A speed sensor looks down from the flooded nose of an underwater vehicle. It needs a support on the dry hull's aluminium front cap. Datum: the cap's flat front face and the hull's axis.

- On the cap: two M5 threads, 22 mm to each side and 28 mm below the axis.
- Sensor: 66 mm across, 170 g, top face level and 57 mm below the axis, centre 55 mm ahead of the cap. Four M3 threads in its top lie on a 44 mm circle, at 45° to the axis.
- Keep clear of cable sockets, which reach down to 2 mm below the axis, and of an anode that starts 41 mm to one side.
- The sensor's aim must not shift in use. Fresh and salt water. Two a year.

An upright face and a level one, square to each other, ask for an angle: one sheet, laser-cut with all its holes and bent once. Aluminium 5052 bends well, stands salt water, and forms no strong couple with the aluminium cap.

The sheet is 2.66 mm thick with an inner bend radius of the same size. The upright leg runs from 16 mm below the axis, clear of the sockets, down to the shelf. The shelf's underside lies at 57 mm and takes the sensor's top. It reaches 88 mm ahead, just to the sensor's front edge, and its 66 mm width matches the sensor. That leaves 8 mm to the anode.

The sensor's weight gives 1.67 N × 55 mm = 92 N mm. Over 66 × 2.66² / 6 = 78 mm³ that is 1.2 MPa, so the width and thickness serve to hold the aim, with plenty left for knocks in handling.

The model, in build123d:

```python
"""Log bracket. The origin lies on the hull's axis at the cap's front face; y points up and z ahead."""

from math import cos, radians, sin
from build123d import *

FORE_JOINT = 460
FORE_MAST_X = 370
CAP_FACE = 35
LOG_TOP = -57
LOG_SCREW_R = 22
BRACKET_T, BRACKET_W, BRACKET_L, BRACKET_TOP, BRACKET_SCREWS = 2.66, 66, 88, -16, ((-22, -28), (22, -28))
LOG_REACH = FORE_JOINT - CAP_FACE - FORE_MAST_X
CLEARANCE = {3: 3.4, 4: 4.5, 5: 5.5}


def facing(at, way):
    return Location(Plane(at, z_dir=way))


def polar(r, angle):
    return r * cos(radians(angle)), r * sin(radians(angle))


def bent_section(middle, thickness):
    """The section of a strip along this middle line, bent at an inner radius of one thickness."""
    with BuildSketch() as sketch:
        with BuildLine():
            FilletPolyline(*middle, radius=1.5 * thickness)
        trace(line_width=thickness)
    return sketch.sketch


LOG_SCREWS = [polar(LOG_SCREW_R, a) for a in range(45, 360, 90)]
BRACKET_MIDDLE = [(BRACKET_TOP, BRACKET_T / 2), (LOG_TOP + BRACKET_T / 2, BRACKET_T / 2), (LOG_TOP + BRACKET_T / 2, BRACKET_L)]

with BuildPart() as bracket:
    extrude(Plane.YZ * bent_section(BRACKET_MIDDLE, BRACKET_T), amount=BRACKET_W / 2, both=True)
    with Locations(*BRACKET_SCREWS):
        Hole(CLEARANCE[5] / 2, BRACKET_T)
    with Locations(*[facing((x, LOG_TOP, LOG_REACH + z), (0, 1, 0)) for x, z in LOG_SCREWS]):
        Hole(CLEARANCE[3] / 2, BRACKET_T)

result = bracket.part
```
